- A withdrawable truck must open a safety shutter as it rolls in, and let it fall shut as it leaves. One lever on each side of the truck does this.
- Datum: the lever's fixed pivot, a Ø10 mm shoulder. Distances run back along the truck's travel, and up.
- Truck roller: Ø19 mm, 9.8 mm wide. Its axis runs level, 40 mm below the pivot, from 70 to 270 mm behind it.
- Shutter pin: Ø10 mm, 440 mm behind the pivot. Guides let it move only vertically, from 68.5 mm below the pivot to 68.5 mm above.
- The lift must be complete after 46 mm of roller travel, because the truck's contacts reach the shutter after 48 mm. The shutter then stays up for the other 154 mm.
- Both shoulders leave 6 mm for the lever's thickness.
- Load: half of a 5.5 kg shutter, 27 N at the pin.
- Two trucks per panel; 2,400 levers a year.

All the timing sits in the lower edge of one flat plate. The roller first meets a straight ramp, which swings the lever 17.7°. The roller must also round the corner at the ramp's foot, so a ramp laid out for the full 46 mm would take 48.7 mm of travel, and leave the shutter 1.4 mm short of its full lift after 46 mm. I therefore lay it out for 43 mm: the foot lies 115.9 mm behind the pivot, and the roller has rounded it, with the lift complete, after 45.9 mm. After that it runs under an edge that lies level when the lever is up, 30.5 mm below the pivot. The shutter therefore stands still while the truck rolls on. The level edge continues about 11 mm past the roller's last position.

The shutter pin moves in a straight line but the lever's end moves in an arc. Since the pin's travel is centred on the pivot's height, its distance from the pivot changes by only 5.3 mm. A slot 10.6 mm wide with 6.3 mm between its end centres takes that up.

I laser cut the lever from 5 mm mild steel, which leaves 0.5 mm free on each side between the shoulders. The pivot hole is reamed to 10.2 mm, and zinc plating resists dew. Being flat, the same piece serves left and right.

The part in build123d (millimetres):

```python
"""Shutter lever. Drawn raised: the truck's roller climbs the ramp and then runs under the level edge."""

from math import acos, atan2, cos, degrees, dist, hypot, radians, sin, tan
from build123d import *

STROKE = 200
ROLLER_Y = 270
ROLLER_Z = 106
ROLLER_D = 19
LEVER_Y = 200
LEVER_Z = 146
LEVER_REACH = 440
RAMP_RUN = 43  # the roller takes 2.9 more to round the ramp's foot
SHUTTER_LIFT = 137
LEVER_SWING = 2 * degrees(atan2(SHUTTER_LIFT / 2, LEVER_REACH))
PX = (1, 0, 0)
PY = (0, 1, 0)
PZ = (0, 0, 1)
CUT = Mode.SUBTRACT


def polar(radius, angle, about=(0, 0)):
    return about[0] + radius * cos(radians(angle)), about[1] + radius * sin(radians(angle))


def bearing(a, b):
    """The direction from a to b, in degrees."""
    return degrees(atan2(b[1] - a[1], b[0] - a[0]))


def swung(point, angle):
    return polar(hypot(*point), bearing((0, 0), point) + angle)


def outline(*corners):
    """A face from corners (u, v) or (u, v, radius)."""
    edges, ends = [], []
    for before, corner, after in zip(corners[-1:] + corners[:-1], corners, corners[1:] + corners[:1]):
        point = Vector(*corner[:2])
        if len(corner) == 2:
            ends.append((point, None, point))
            continue
        a, b = ((Vector(*other[:2]) - point).normalized() for other in (before, after))
        half = radians(a.get_angle(b)) / 2
        crown = point + (a + b).normalized() * (corner[2] / sin(half) - corner[2])
        ends.append((point + a * (corner[2] / tan(half)), crown, point + b * (corner[2] / tan(half))))
    for (start, crown, end), following in zip(ends, ends[1:] + ends[:1]):
        if crown is not None:
            edges.append(Edge.make_three_point_arc(start, crown, end))
        if (following[0] - end).length > 1e-6:
            edges.append(Edge.make_line(end, following[0]))
    return Face(Wire(edges))


def link(a, ra, b, rb):
    """Two circles and the tangents between them: a lever, or a slot."""
    way, flare = bearing(a, b), degrees(acos((ra - rb) / dist(a, b)))
    first = [polar(ra, way + turn, a) for turn in (flare, 180, -flare)]
    second = [polar(rb, way + turn, b) for turn in (-flare, 0, flare)]
    return Face(Wire([Edge.make_three_point_arc(*first), Edge.make_line(first[2], second[0]),
                      Edge.make_three_point_arc(*second), Edge.make_line(second[2], first[0])]))


def prism(axis, start, end, *faces, mode=Mode.ADD):
    """Extrudes sketches along an axis. They are drawn in (y, z) for X, (x, z) for Y and (x, y) for Z."""
    plane, way = {"X": (Plane.YZ, PX), "Y": (Plane.XZ, PY), "Z": (Plane.XY, PZ)}[axis]
    place = Location(Vector(way) * min(start, end)) * plane.location
    extrude([face.moved(place) for face in faces], abs(end - start), dir=way, mode=mode)


def disc(d, at):
    return Face(Wire.make_circle(d / 2)).moved(Pos(*at))


r, below = ROLLER_D / 2, ROLLER_Z - LEVER_Z
start, end = swung((ROLLER_Y - LEVER_Y, below), LEVER_SWING), (ROLLER_Y - LEVER_Y + RAMP_RUN, below)
slope = bearing(start, end)
ramp_top, ramp_foot = polar(-8, slope, polar(r, slope + 90, start)), (end[0] - r * tan(radians(slope / 2)), below + r)
near, far = polar(LEVER_REACH - 0.5, LEVER_SWING / 2), polar(hypot(LEVER_REACH, SHUTTER_LIFT / 2) + 0.5, LEVER_SWING / 2)
with BuildPart() as lever:
    prism("X", -2.5, 2.5, link((0, 0), 14, far, 13))
    prism("X", -2.5, 2.5, outline((0, -14), ramp_top, ramp_foot, (start[0] + STROKE + 8, below + r, 20), (near[0], near[1] - 12), (0, 0)))
    prism("X", -2.5, 2.5, disc(10.2, (0, 0)), link(near, 5.3, far, 5.3), mode=CUT)

result = lever.part
```
